This bracket closes the drive end of a servo motor, carries its front bearing and bolts it to the machine. Datum: mounting face z = 0, z toward the motor, angles about the shaft.

- Machine: pilot 110 h7, 5 mm high; four M8 screws with 16 mm washers from behind, radius 72.5, at 45° + 90°k.
- Stator at z = 35: octagon 130 mm across flats, 128 across diagonals; two 3 mm spring pins, radius 61.6, at 8° and 188°, 8 mm deep.
- Four M5 cap screws, radius 63.5, at 22.5° + 90°k; their 9 mm seals seat at z = 7.5.
- Bearing 52 × 15 mm, z = 10 to 25; retainer 65 × 3 mm before it, three M3 at radius 29.5.
- Shaft seal 68 × 8 mm, z = -5 to 3.
- Windings reach z = 22.5 at radius 38 to 57; rotor reaches z = 31 at radius 36, and its 38 mm hub z = 27.
- Bearing load 945 N across (1,570 N briefly), 290 N along; torque 27 N m.
- Oil and coolant, about 100 °C; 20,000 a year.

Most of this shape is a hollow shell with thick places only at screws and bearing, and 20,000 a year pays for a die, so it is die-cast A380. The face is a 3.7 mm skin stiffened by six ribs running out from the bearing hub. The flange corners are about 12 mm thick for the M8 screws, with pockets beside each seat to avoid lumps of metal. Behind the flange the body is cut back to 64 mm from the axis, so a washer, which reaches in to 64.5, lies flat.

Seal bore, retainer recess and bearing seat step down from the front, ending at a 45 mm lip that stops the bearing. One chucking therefore turns them all together with the pilot and mounting face, and the shaft runs true to the machine. The seat is 52.02 mm, a sliding fit. The stack face and pin holes are milled true to that bore, and a small rebate inside the rim takes sealant.

The part in build123d (millimetres):

```python
"""Front bracket."""

from functools import cache
from math import cos, hypot, radians, sin, sqrt, tan
from build123d import *

FLANGE, FLANGE_D, FLANGE_T = 130, 164, 12  # across the sides, and across the round corners
PILOT_D, PILOT_H = 110, 5
PILOT_PLAY = 0.02
MOUNT_R, MOUNT_D, MOUNT_ANGLE = 72.5, 10, 45
MOUNT_SEAT_D, MOUNT_SEAT_Z = 16.75, FLANGE_T - 0.2  # spot faces for washers ISO 7089 M8
TIE_R, TIE_ANGLE, TIE_BOSS_D, TIE_BLEND = 63.5, 22.5, 14, 5
TIE_HOLE = 5.5
TIE_CBORE = 9.2
TIE_SEAT = 7.5
SEAL_OD = 68
SEAL_W = 8
FRONT_L = 35
DIAGONAL = 128  # across the relieved corners
WALL, SIDE_WALL, WALL_DRAFT, CORNER_BOSS_D, PIN_BOSS_D = 4.5, 4, 1.5, 11, 7
BEAD_W, BEAD_H = 1.2, 1  # rebate for the sealant at each end of the stack
FLANGE_POCKET, FLANGE_POCKET_H = [(65.6, 5, 1.2), (71, 8.3, 3), (78.7, 8.3, 1.5), (65.6, 21.4, 1.5)], 7.5  # along a diagonal
PIN_D = 3
PIN_R = 61.6
PIN_ANGLE = 8
PIN_HOLE_L = 8.5
PIN_MOUTH = 3.6
STOCK, DRAFT, CORE_DRAFT = 0.8, 1, 2  # die castings: machining stock, outer and inner draft
NOSE = 0.4  # radius in turned corners
RIBS, RIB_T, RIB_ANGLE = 6, 3.5, 30
FRONT_BEARING, FRONT_BEARING_Z = (25, 52, 15), 10  # 6205
SEAT_PLAY = 0.02
LIP_Z, LIP_BORE = FRONT_BEARING_Z + FRONT_BEARING[2], 45  # the lip behind the front bearing
RETAINER_D = 65
RETAINER_PLAY = 0.2
RETAINER_GAP = 0.2
RETAINER_R, RETAINER_ANGLE, RETAINER_TAP_L, RETAINER_BOSS_D = 29.5, 90, 8.5, 7.5
PITCH = {2: 0.4, 2.5: 0.45, 3: 0.5, 4: 0.7, 5: 0.8}
UP = (Align.CENTER, Align.CENTER, Align.MIN)
DOWN = (Align.CENTER, Align.CENTER, Align.MAX)
FROM_BELOW = (180, 0, 0)


def polar(r, angle):
    return r * cos(radians(angle)), r * sin(radians(angle))


def turned_by(corners, angle):
    c, s = polar(1, angle)
    return [(x * c - y * s, x * s + y * c, *rest) for x, y, *rest in corners]


def lean(height, angle=DRAFT):
    return height * tan(radians(angle))


def outline(corners, plane=Plane.XY):
    """A face through corners (x, y) or (x, y, radius)."""
    if sum(a[0] * b[1] - a[1] * b[0] for a, b in zip(corners, [*corners[1:], corners[0]])) < 0:
        corners = corners[::-1]
    with BuildSketch(plane) as face:
        Polygon(*[corner[:2] for corner in corners], align=None)
        for x, y, *radius in corners:
            if radius:
                fillet(face.vertices().sort_by_distance((x, y, 0))[0], radius[0])
    return face.sketch


def section(corners):
    """Half a section (r, z), to revolve about z."""
    return outline(corners, Plane.XZ)


def octagon(across, diagonal, *radius):
    half = across / 2
    flat = diagonal / sqrt(2) - half
    return [p for k in range(4) for p in turned_by([(half, -flat, *radius), (half, flat, *radius)], 90 * k)]


def drilled(d, depth):
    """A blind hole down from z = 0, with the drill's point."""
    with BuildPart() as hole:
        revolve(section([(0, 0), (d / 2, 0), (d / 2, -depth), (0, -depth - lean(d / 2, 31))]), Axis.Z)
    return hole.part


def cored(d, depth, draft=CORE_DRAFT):
    """What a tapered pin of the die leaves, down from z = 0."""
    with BuildPart() as hole:
        Cone(d / 2 - lean(depth, draft), d / 2, depth, align=DOWN)
    return hole.part


def tap_drill(d, depth):
    """Diameter and depth of the hole under a blind thread."""
    return d - PITCH[d], depth + 2 * PITCH[d]


def tapped(d, depth):
    with BuildPart() as hole:
        add(drilled(*tap_drill(d, depth)))
        Cylinder(d / 2, depth, align=DOWN)
    return hole.part


def pin_hole():
    """Reamed for a spring pin, with a lead-in."""
    with BuildPart() as hole:
        add(drilled(PIN_D, PIN_HOLE_L))
        Cone(0, PIN_MOUTH / 2, PIN_MOUTH / 2, align=DOWN)
    return hole.part


SEAL_FLOOR = SEAL_W - PILOT_H
FRONT_SEAT_R = (FRONT_BEARING[1] + SEAT_PLAY) / 2
RETAINER_FLOOR, RETAINER_SEAT_R = FRONT_BEARING_Z + RETAINER_GAP, (RETAINER_D + RETAINER_PLAY) / 2
FRONT_HUB_Z = LIP_Z + WALL - STOCK
PILOT_R = (PILOT_D - PILOT_PLAY) / 2
PILOT_CONTOUR = [(PILOT_R - 0.5, -PILOT_H), (PILOT_R, 0.5 - PILOT_H), (PILOT_R, 0, NOSE)]
FRONT_BORE_CONTOUR = [(SEAL_OD / 2 + 0.4, -PILOT_H), (SEAL_OD / 2, 1 - PILOT_H), (SEAL_OD / 2, SEAL_FLOOR, NOSE),  # seal, retainer, bearing and lip
                      (RETAINER_SEAT_R + 0.2, SEAL_FLOOR), (RETAINER_SEAT_R, SEAL_FLOOR + 0.4), (RETAINER_SEAT_R, RETAINER_FLOOR, 0.2),
                      (FRONT_SEAT_R + 0.4, RETAINER_FLOOR), (FRONT_SEAT_R, RETAINER_FLOOR + 0.8), (FRONT_SEAT_R, LIP_Z, NOSE),
                      (LIP_BORE / 2, LIP_Z), (LIP_BORE / 2, FRONT_HUB_Z + 0.5)]


def bracket_room(plane, wider=0):
    """The inside of a bracket at the stack: the octagon, less a boss at each tie screw and pin."""
    with BuildSketch(plane) as room:
        add(outline(octagon(FLANGE - 2 * (SIDE_WALL - wider), DIAGONAL - 2 * (SIDE_WALL - wider))))
        with PolarLocations(TIE_R, 4, TIE_ANGLE):
            Circle(CORNER_BOSS_D / 2 - wider, mode=Mode.SUBTRACT)
        with PolarLocations(PIN_R, 2, PIN_ANGLE):
            Circle(PIN_BOSS_D / 2 - wider, mode=Mode.SUBTRACT)
        fillet(room.vertices(), 3)
    return room.sketch.face()


@cache
def front_bracket_casting():
    top, hub, front = FRONT_L + STOCK, FRONT_HUB_Z, -PILOT_H - STOCK
    seal, seat, pilot = SEAL_OD / 2 - STOCK, FRONT_SEAT_R - STOCK, PILOT_D / 2 + STOCK
    relief, plate, dish, floor = DIAGONAL / 2, WALL - STOCK, front + WALL, SEAL_FLOOR - STOCK
    recess, step, lip = RETAINER_SEAT_R - STOCK, RETAINER_FLOOR - STOCK, LIP_BORE / 2 - STOCK
    with BuildPart() as ribs:
        with BuildSketch(Plane.XY.offset(dish)):
            with PolarLocations(RETAINER_R - 2, RIBS, RIB_ANGLE):
                Rectangle(pilot - RETAINER_R, RIB_T, align=(Align.MIN, Align.CENTER))
        extrude(amount=hub, taper=CORE_DRAFT)
        revolve(section([(0, dish), (pilot - 2, dish), (pilot - 2, dish + 0.5), (seal + 3, hub - 7), (0, hub - 7)]), Axis.Z, mode=Mode.INTERSECT)
    with BuildPart() as room:
        extrude(-bracket_room(Plane.XY.offset(top)), amount=top - plate, taper=WALL_DRAFT)
        fillet(room.edges().group_by(Axis.Z)[0], 1.5)
        revolve(section([(0, plate + 1), (pilot - WALL + 0.5, plate + 1), (pilot - WALL, dish, 1.5), (0, dish)]), Axis.Z)
        revolve(section([(0, dish - 1), (seal + 2 * WALL, dish - 1), (seal + 2 * WALL, dish), (seal + WALL + 0.4, dish, 1), (seal + WALL - 0.4, step + WALL, 2),
                         (seat + WALL + 1, step + WALL + 0.5, 1.5), (seat + WALL + 0.4, hub), (0, hub)]), Axis.Z, mode=Mode.SUBTRACT)
        add(ribs.part, mode=Mode.SUBTRACT)
        fillet(room.edges(Select.NEW), 0.6)
        with Locations((0, 0, SEAL_FLOOR)):
            with PolarLocations(RETAINER_R, 3, RETAINER_ANGLE):
                Cone(RETAINER_BOSS_D / 2 + lean(hub - SEAL_FLOOR, CORE_DRAFT), RETAINER_BOSS_D / 2, hub - SEAL_FLOOR, align=UP, mode=Mode.SUBTRACT)
        extrude(-bracket_room(Plane.XY.offset(top), BEAD_W), amount=STOCK + BEAD_H)
    with BuildPart() as casting:
        with BuildSketch(Plane.XY.offset(-STOCK)) as square:
            Rectangle(FLANGE, FLANGE)
            Circle(FLANGE_D / 2, mode=Mode.INTERSECT)
        extrude(amount=top + STOCK, taper=DRAFT)
        with BuildSketch(Plane.XY.offset(-STOCK)) as flange:  # it swells at each tie screw
            add(square.sketch_local)
            with PolarLocations(TIE_R, 4, TIE_ANGLE):
                Circle(TIE_BOSS_D / 2)
            fillet([v for v in flange.vertices() if hypot(v.X, v.Y) < MOUNT_R], TIE_BLEND)
        extrude(amount=FLANGE_T + STOCK, taper=DRAFT)
        for k in range(4):  # room for the mounting bolts, and a pocket on each side of their seats
            corners = [(relief, FLANGE_T, 1.5), (FLANGE, FLANGE_T), (FLANGE, top), (relief - lean(top - FLANGE_T), top)]
            extrude(outline(corners, Plane.XZ.rotated((0, 0, MOUNT_ANGLE + 90 * k))), amount=FLANGE / 2, both=True, mode=Mode.SUBTRACT)
            for side in (1, -1):
                pocket = turned_by([(x, side * y, r) for x, y, r in FLANGE_POCKET], MOUNT_ANGLE + 90 * k)
                with BuildPart(mode=Mode.SUBTRACT) as core:
                    extrude(-outline(pocket, Plane.XY.offset(FLANGE_T)).face(), amount=FLANGE_POCKET_H, taper=1.5 * CORE_DRAFT)
                    fillet(core.edges().group_by(Axis.Z)[0], 0.6)
        revolve(section([(0, front), (pilot - lean(PILOT_H, CORE_DRAFT), front), (pilot, -STOCK, STOCK), (pilot + 2, -STOCK), (pilot + 2, 0), (0, 0)]), Axis.Z)
        add(room.part, mode=Mode.SUBTRACT)
        revolve(section([(0, front), (seal + lean(SEAL_W, 3), front), (seal, floor, 0.8), (recess + 0.15, floor), (recess - 0.15, step, 1), (seat + 0.3, step),
                         (seat - 0.3, LIP_Z - STOCK, 1), (lip, LIP_Z - STOCK), (lip + 0.2, hub), (0, hub)]), Axis.Z, mode=Mode.SUBTRACT)
        with Locations(Pos(0, 0, -STOCK)):  # the holes are cored, and drilled to size
            with PolarLocations(MOUNT_R, 4, MOUNT_ANGLE):
                add(cored(MOUNT_D - 0.5, FLANGE_T + STOCK), rotation=FROM_BELOW, mode=Mode.SUBTRACT)
            with PolarLocations(TIE_R, 4, TIE_ANGLE):
                add(cored(TIE_CBORE - 1, TIE_SEAT), rotation=FROM_BELOW, mode=Mode.SUBTRACT)
                add(cored(TIE_HOLE - 0.3, FRONT_L / 2 + STOCK), rotation=FROM_BELOW, mode=Mode.SUBTRACT)
        with Locations((0, 0, top)):
            with PolarLocations(TIE_R, 4, TIE_ANGLE):
                add(cored(TIE_HOLE - 0.3, FRONT_L / 2 + STOCK), mode=Mode.SUBTRACT)
        with Locations((0, 0, step)):
            with PolarLocations(RETAINER_R, 3, RETAINER_ANGLE):
                add(cored(tap_drill(3, 0)[0] + 2 * lean(STOCK, CORE_DRAFT), RETAINER_TAP_L / 2), rotation=FROM_BELOW, mode=Mode.SUBTRACT)
    return casting.part


with BuildPart() as bracket:
    add(front_bracket_casting())
    split(bisect_by=Plane.XY.offset(FRONT_L), keep=Keep.BOTTOM)
    revolve(section([(0, -2 * PILOT_H), (FLANGE, -2 * PILOT_H), (FLANGE, 0), *PILOT_CONTOUR[::-1], *FRONT_BORE_CONTOUR, (0, FRONT_BORE_CONTOUR[-1][1])]),
            Axis.Z, mode=Mode.SUBTRACT)
    with Locations((0, 0, MOUNT_SEAT_Z)):
        with PolarLocations(MOUNT_R, 4, MOUNT_ANGLE):
            Hole(MOUNT_D / 2)
            Cylinder(MOUNT_SEAT_D / 2, FRONT_L, align=UP, mode=Mode.SUBTRACT)
    with PolarLocations(TIE_R, 4, TIE_ANGLE):
        Hole(TIE_HOLE / 2)
        Cylinder(TIE_CBORE / 2, TIE_SEAT, align=UP, mode=Mode.SUBTRACT)
    with Locations((0, 0, RETAINER_FLOOR)):
        with PolarLocations(RETAINER_R, 3, RETAINER_ANGLE):
            add(tapped(3, RETAINER_TAP_L), rotation=FROM_BELOW, mode=Mode.SUBTRACT)
    with Locations((0, 0, FRONT_L)):
        with PolarLocations(PIN_R, 2, PIN_ANGLE):
            add(pin_hole(), mode=Mode.SUBTRACT)

result = bracket.part
```
